When a cleaner opens the bin, this curved wall is what faces the door on each front container, and by it a full container of 13 kg is drawn out along plastic rails without tipping. Its neighbours are a flat floor 0.5 mm thick, whose underside is the datum for heights, and two flat side walls at right angles, outsides 3.5 mm from the planes through the bin's axis, with 12 mm laps that lie against its outside at 284 mm radius; a rubber clip covers its top edge 658 mm up, from 6 to 84 degrees round the curve, and a 100 × 30 mm oval rubber grip has to sit low in it. The container must hold drink to at least 150 mm, and four go into each of 150 bins a year.

Drawing 13 kg over plastic takes roughly 40 N, so thin sheet is enough: 0.5 mm 304, laser cut flat with its hand hole, then rolled to 284 mm outside radius. The curve itself stiffens it, and one radius needs no die.

It stands on the floor sheet and is 657.5 mm high. It covers 1.1 to 88.9 degrees, which brings its ends up to the side walls' bends and leaves the full laps to weld on.

The hand hole is a 100 × 30 mm slot with round ends, in the middle of the curve and centred 200 mm up. A pull that low draws the container along, where one near the top would tip it. The hole's lower edge is at 185 mm, so the container still holds about 11 litres of drink. The rubber grip covers the cut edge.

The rubber clip leaves 24 mm of the top edge bare at each end, where a hand that changes the bag can meet it. Left as the laser cuts it, that edge would be sharp, so the whole top edge is brushed round on both faces, to 0.2 mm radius, while the blank is still flat.

CAD program (FreeCAD, mm):

```python
"""Container front."""

import math

import FreeCAD as App
import Part
from FreeCAD import Vector

TUB_R = 284
TUB_T = 0.5
TUB_H = 658
TUB_FOOT = TUB_T  # the walls stand on the floor
TUB_EDGE_ANGLE = 1.1
EDGE_ROUND = 0.2  # brushed onto the top edge, which a hand meets beside the rubber clip
HAND_HOLE = (100, 30)
PULL_HOLE_AT = (125, 200)
HAND_HOLE_HALF = math.degrees((HAND_HOLE[0] - HAND_HOLE[1]) / 2 / TUB_R)


def polar(radius, angle, z):
    return Vector(radius * math.cos(math.radians(angle)), radius * math.sin(math.radians(angle)), z)


def outward(radius, angle, z, spin=0):
    """A place at a radius and angle about the bin's axis: z points outward, spin turns about it."""
    turn = (
        App.Rotation(Vector(0, 0, 1), angle)
        * App.Rotation(Vector(0, 1, 0), 90)
        * App.Rotation(Vector(0, 0, 1), spin)
    )
    return App.Placement(polar(radius, angle, z), turn)


def sector(inner, outer, start, end, z, height):
    """A part of a ring between two angles, standing on z."""
    middle = (start + end) / 2
    a, b = polar(outer, start, z), polar(outer, end, z)
    c, d = polar(inner, end, z), polar(inner, start, z)
    wire = Part.Wire([
        Part.Arc(a, polar(outer, middle, z), b).toShape(),
        Part.LineSegment(b, c).toShape(),
        Part.Arc(c, polar(inner, middle, z), d).toShape(),
        Part.LineSegment(d, a).toShape(),
    ])
    return Part.Face(wire).extrude(Vector(0, 0, height))


def wrapped_slot(radius, middle, half, z, height):
    """The core of a round-ended slot in a rolled wall; half is the angle from its middle to the centre of an end."""
    core = sector(radius - 10, radius + 5, middle - half, middle + half, z - height / 2, height)
    ends = []
    for side in (-1, 1):
        end = Part.makeCylinder(height / 2, 20)
        # the cylinder's seam faces the middle of the slot
        end.Placement = outward(radius - 15, middle + side * half, z, -side * 90)
        ends.append(end)
    return core.multiFuse(ends)


part = sector(TUB_R - TUB_T, TUB_R, TUB_EDGE_ANGLE, 90 - TUB_EDGE_ANGLE, TUB_FOOT, TUB_H - TUB_FOOT)
part = part.cut(wrapped_slot(TUB_R, 45, HAND_HOLE_HALF, PULL_HOLE_AT[1], HAND_HOLE[1])).removeSplitter()
top_arcs = [e for e in part.Edges if isinstance(e.Curve, Part.Circle) and e.BoundBox.ZMin > TUB_H - 0.01]
part = part.makeFillet(EDGE_ROUND, top_arcs)

result = part
Part.show(result)
```
